A welded stainless beam swings about 9° each way on an upright pin, and levels a vehicle's bed. Please design the piece that holds its bearings.

The beam has two horizontal plates of 4 mm, 64 mm apart inside, each with a 49 mm eye on the pin's axis. Your piece stands between them and joins them for good. Two sealed ball bearings, 20 × 47 × 20.6 mm, go in through the eyes, one flush with each end. A sleeve between their inner rings is cut to match the distance that you leave. A curved skin passes 28 mm from the axis on one side.

The links push sideways with 10.8 kN in all, of which the lower bearing takes 9.6 kN, and along the pin with 2 kN. Rain and mud; 50 a year.

The skin at 28 mm limits the outside, and the bearings fix the inside. A 55 mm tube fits between: it clears the skin by 0.5 mm and leaves a 4 mm wall round each bearing. The lower seat carries 9,600 / (47 × 20.6) = 10 MPa.

The hub is 64 mm long, so the plates rest on its ends and can be welded there. I turn it from 304 hollow bar, which matches the beam and needs no paint near the seats.

Between the seats stays a rib, 22.8 mm long with a 42 mm bore. Its shoulders stop both outer rings and take the push along the pin.

Welding would pull finished seats out of round. They are therefore bored to 46.99 mm in the finished beam, the second set up from the first, for a light press. Chamfers of 0.8 mm lead the bearings in.

CAD program (build123d, mm):

```python
"""Beam hub."""

import math
from build123d import *

BEAM_H = 72
BEAM_PLATE_T = 4
SKIN_H = BEAM_H - 2 * BEAM_PLATE_T
BEAM_BEARING = (20, 47, 20.6)
BEAM_HUB_D = 55
BEAM_HUB_RIB = 42
BALL_FIT = 0.01


def rounds(*steps, bore=0):
    """Half the section of a turned piece, from steps of diameter, start and end."""
    with BuildSketch(Plane.XZ) as section:
        for d, start, end in steps:
            with Locations(((d + bore) / 4, (start + end) / 2)):
                Rectangle((d - bore) / 2, end - start)
    return section.sketch


def circles(piece, *rims):
    """The edges round the axis that are given by diameter and height."""
    centred = [e for e in piece.edges().filter_by(GeomType.CIRCLE) if math.hypot(e.arc_center.X, e.arc_center.Y) < 0.01]
    return [e for e in centred if any(abs(2 * e.radius - d) < 0.005 and abs(e.arc_center.Z - z) < 0.005 for d, z in rims)]


def break_edges(piece, size, *rims):
    chamfer(circles(piece, *rims), size)


seat, wide = BEAM_BEARING[1] - BALL_FIT, BEAM_BEARING[2]
with BuildPart() as hub:
    revolve(rounds((BEAM_HUB_D, 0, SKIN_H), bore=BEAM_HUB_RIB), Axis.Z)
    revolve(rounds((seat, 0, wide), (seat, SKIN_H - wide, SKIN_H)), Axis.Z, mode=Mode.SUBTRACT)
    break_edges(hub, 0.8, (seat, 0), (seat, SKIN_H))

result = hub.part
```
